- Front housing of a panel-mounted rotary valve. It ties the panel, a preload adjuster and the rear rings together.
- Datum: the front face, which lies on the panel. Panel screws: two M4 at radius 15.5 mm, 0° and 180°.
- Adjuster: male M20 × 1 on the axis, threaded from 0.6 to 6.2 mm behind the datum, with a 21 mm collar in front. It backs out 0.5 mm for service. Four ticks on the collar must be read against this part.
- Behind the adjuster: a 24 mm thrust bearing, its front at 6.2 mm, then 20 mm springs and a 21 mm rotating head.
- Rear: a 40 mm ring starts 21 mm behind the datum. Three M4 screws at 30°, 150° and 270° reach 7 mm past that plane, and two 3 mm dowels at 90° and 330° go 4.5 mm in, all at radius 15.5 mm.
- Load: 2.4 kN axially, 3 kN at most; 6 N m on the dowels.
- Dry, indoors. 3,000 a year.

The body carries 2.4 kN from the adjuster's thread back to three screws, and no liquid touches it. Free-cutting 303 stainless suits the turning and the many tapped holes.

- The outside is 40 mm, to match the ring behind.
- The front wall is 5.5 mm thick and engages 4.9 mm of the adjuster's thread: 2,400 / (π × 20 × 4.9) = 8 MPa. A thicker wall would foul the bearing, which comes forward to 5.7 mm in service.
- A 25 mm chamber clears the 24 mm bearing. It leaves 1 mm of metal beside the M4 threads.
- The rear threads are 8.5 mm deep for 7 mm of screw, with a further 2.5 mm of core hole for the tap.
- Dowel holes are 2.98 mm for a press fit and 5 mm deep; the last 0.5 mm stays unreamed, so the pin stops on that step.
- Each panel thread starts under a 7 mm recess, 2.5 mm deep.
- A shallow radial mark beside the collar serves as the index for its ticks.

The model, in FreeCAD:

```python
"""Body."""

import math
import FreeCAD as App
import Part
from FreeCAD import Vector

EDGE = 0.3
M4_CORE_D = 3.3
VALVE_D = 40
BODY_L = 21
BOLT_R = 15.5
BODY_WALL, CHAMBER_D = 5.5, 25
PANEL_ANGLES, PANEL_RECESS_D, PANEL_RECESS_DEPTH = (0, 180), 7, 2.5
PANEL_THREAD_DEPTH, TAP_LEAD = 10, 2.5
SCREW_ANGLES = (30, 150, 270)
SCREW_D = 4
SCREW_THREAD_DEPTH = 8.5
DOWEL_ANGLES = (90, 330)
DOWEL_D = 3
DOWEL_SEAT = 4.5
PIN_ROOM = 0.5  # left unreamed under a pressed pin, which stops on that step
TIGHT = 0.02
ADJUSTER_D = 20
TICK_CUTTER, TICK_DEPTH = 1, 0.15
INDEX_ANGLE, INDEX_FROM, INDEX_TO = 210, 11.5, 14  # the collar's ticks are read against it
DOWN, UP = Vector(0, 0, -1), Vector(0, 0, 1)


def around(radius, angles, z=0):
    return [Vector(radius * math.cos(math.radians(angle)), radius * math.sin(math.radians(angle)), z)
            for angle in angles]


def rims(part, diameter):
    return [edge for edge in part.Edges
            if isinstance(edge.Curve, Part.Circle) and abs(2 * edge.Curve.Radius - diameter) < 1e-4]


def tapped(spot, direction, depth):
    return [
        Part.makeCylinder(SCREW_D / 2, depth, spot, direction),
        Part.makeCylinder(M4_CORE_D / 2, depth + TAP_LEAD, spot, direction),
    ]


def ring(outside, bore, length, edge):
    part = Part.makeCylinder(outside / 2, length, Vector(0, 0, -length))
    part = part.cut(Part.makeCylinder(bore / 2, length + 2, Vector(0, 0, -length - 1)))
    return part.makeChamfer(edge, rims(part, outside))


def tick():
    r = TICK_CUTTER / 2
    outline = [
        Part.LineSegment(Vector(INDEX_FROM, -r, 0), Vector(INDEX_TO, -r, 0)),
        Part.Arc(Vector(INDEX_TO, -r, 0), Vector(INDEX_TO + r, 0, 0), Vector(INDEX_TO, r, 0)),
        Part.LineSegment(Vector(INDEX_TO, r, 0), Vector(INDEX_FROM, r, 0)),
        Part.Arc(Vector(INDEX_FROM, r, 0), Vector(INDEX_FROM - r, 0, 0), Vector(INDEX_FROM, -r, 0)),
    ]
    face = Part.Face(Part.Wire([curve.toShape() for curve in outline]))
    return face.extrude(DOWN * TICK_DEPTH).rotated(Vector(0, 0, 0), UP, INDEX_ANGLE)


body = ring(VALVE_D, ADJUSTER_D, BODY_L, EDGE)
body = body.cut(Part.makeCylinder(CHAMBER_D / 2, BODY_L - BODY_WALL, Vector(0, 0, -BODY_L)))

holes = []
for spot in around(BOLT_R, PANEL_ANGLES):
    holes.append(Part.makeCylinder(PANEL_RECESS_D / 2, PANEL_RECESS_DEPTH, spot, DOWN))
    holes.append(Part.makeCone(PANEL_RECESS_D / 2 + EDGE, PANEL_RECESS_D / 2, EDGE, spot, DOWN))
    holes += tapped(spot, DOWN, PANEL_THREAD_DEPTH)
for spot in around(BOLT_R, SCREW_ANGLES, -BODY_L):
    holes += tapped(spot, UP, SCREW_THREAD_DEPTH)
for spot in around(BOLT_R, DOWEL_ANGLES, -BODY_L):
    holes.append(Part.makeCylinder((DOWEL_D - TIGHT) / 2, DOWEL_SEAT + PIN_ROOM, spot, UP))
for hole in holes:
    body = body.cut(hole)

body = body.cut(tick())

result = body.removeSplitter()
Part.show(result)
```
